A reduction gear is needed for a micro servo, free to spin on a fixed 1.2 mm steel pin. One parallel axis 6.6 mm away holds both its mates, of module 0.4 and 20°: a 7-tooth driving pinion, with a profile shift of +0.5 module and 3.88 mm across its tips, present from 0.3 mm below this gear's underside to 1.1 above it, and a 25-tooth driven wheel, with a shift of -0.25 module and 10.56 mm across its tips, from 1.2 to 3.3. The pin rises from a fixed hood of 3.1 mm radius, centred 0.6 mm nearer the mates and cut away on their side, whose top is 0.15 mm below the underside, through a boss 2.5 mm across that reaches 0.4 mm above it; another fixed seat faces the gear at 3.55. It delivers up to 41 mN m, runs in grease inside a body 13.2 mm wide, and is made 200,000 times a year.

With 33 teeth per mesh at these centres, the wheel has 26 teeth and the pinion 8. The wheel is 1.0 mm high, because the driven wheel starts at 1.2 on the same axis as the driver. The pinion goes on to 3.3 mm and covers its mate's whole face. It carries 41 / 1.6 = 26 N, so the piece is moulded in glass-filled nylon.

The fixed boss reaches into the gear. A recess 2.8 mm across and 0.4 deep takes it, and the gear rests on its top. That lets the pin have a longer seat without raising the gear. The bore above is 1.24 mm.

The hood is only 0.15 mm below, so a gate mark over it could rub. The relief that hides the three gates therefore lies almost wholly outside it, from 3.2 to 4.4 mm radius, and is 0.2 mm deep to spare the thin web. A 0.1 mm collar on top takes the thrust.

The model, in CadQuery:

```python
"""Second gear."""

import math
import cadquery as cq

INSIDE_R = 0.25
LEAD_IN = 0.2
# module, teeth, shift, addendum, dedendum, thinning
WHEEL_2 = (0.4, 26, -0.5, 1, 1, 0.1)
PINION_2 = (0.4, 8, 0.25, 0.9, 1.15, 0.04)
PRESSURE_ANGLE = 20
WHEEL_2_H = 1
GEAR_2_H = 3.4
COLLAR_D, COLLAR_H = 2.1, 0.1  # thrust collar on top of the gear
WEB_2 = (3.2, 4.4, 0.2)
SEAT_H = 0.4
SEAT_ROOM_D = 2.8
PIN_D = 1.2
GEAR_PLAY = 0.04
GEAR_BORE = PIN_D + GEAR_PLAY


def polar(r, angle):
    return r * math.cos(math.radians(angle)), r * math.sin(math.radians(angle))


def tip_radius(gear):
    module, count, shift, addendum, _, _ = gear
    return module * (count / 2 + shift + addendum)


def teeth(gear, toward, z=0):
    """Involute teeth with round roots. A wheel has a tooth, a pinion a gap, in the direction of its mate."""
    module, count, shift, _, dedendum, thinning = gear
    alpha, step = math.radians(PRESSURE_ANGLE), 360 / count
    base, tip, root = module * count / 2 * math.cos(alpha), tip_radius(gear), module * (count / 2 + shift - dedendum)
    start = max(base, root + 0.25 * module)
    involute = lambda a: math.tan(a) - a
    half = lambda r: math.degrees((math.pi / 2 + 2 * shift * math.tan(alpha) - thinning) / count + involute(alpha) - involute(math.acos(base / r)))
    radii = [start + (tip - start) * share for share in (0, 0.15, 0.4, 0.7, 1)]
    outline = cq.Workplane("XY", origin=(0, 0, z))
    for k in range(count):
        a = toward + step * (k + (0.5 if shift > 0 else 0))
        outline = (
            outline.spline([polar(r, a - half(r)) for r in radii])
            .threePointArc(polar(tip, a), polar(tip, a + half(tip)))
            .spline([polar(r, a + half(r)) for r in reversed(radii)])
            .threePointArc(polar(root, a + step / 2), polar(start, a + step - half(start)))
        )
    return outline.close()


def relief(inner, outer, depth):
    """The section of a drafted, round-cornered groove in the underside of a gear."""
    return (
        cq.Sketch()
        .polygon([(inner, 0), (outer, 0), (outer - 0.15, depth), (inner + 0.15, depth), (inner, 0)])
        .vertices(">Y")
        .fillet(INSIDE_R)
        .reset()
    )


wheel = WHEEL_2
pinion = PINION_2
toward = (0, 0)
wheel_h = WHEEL_2_H
height = GEAR_2_H
web = WEB_2

gear = (
    teeth(wheel, toward[0])
    .extrude(wheel_h)
    .union(teeth(pinion, toward[1], wheel_h).extrude(height - wheel_h - COLLAR_H))
    .union(cq.Workplane("XY", origin=(0, 0, height - COLLAR_H)).circle(COLLAR_D / 2).extrude(COLLAR_H))
)

r, foot = GEAR_BORE / 2, SEAT_H
mouth = [(SEAT_ROOM_D / 2 + 0.05, 0), (SEAT_ROOM_D / 2, foot)]
bore = (
    cq.Workplane("XZ")
    .polyline([(0, 0), *mouth, (r + LEAD_IN, foot), (r, foot + LEAD_IN), (r, height), (0, height)])
    .close()
    .revolve(360, (0, 0, 0), (0, 1, 0))
)
groove = cq.Workplane("XZ").placeSketch(relief(*web)).revolve(360, (0, 0, 0), (0, 1, 0))

result = gear.cut(bore).cut(groove)
```
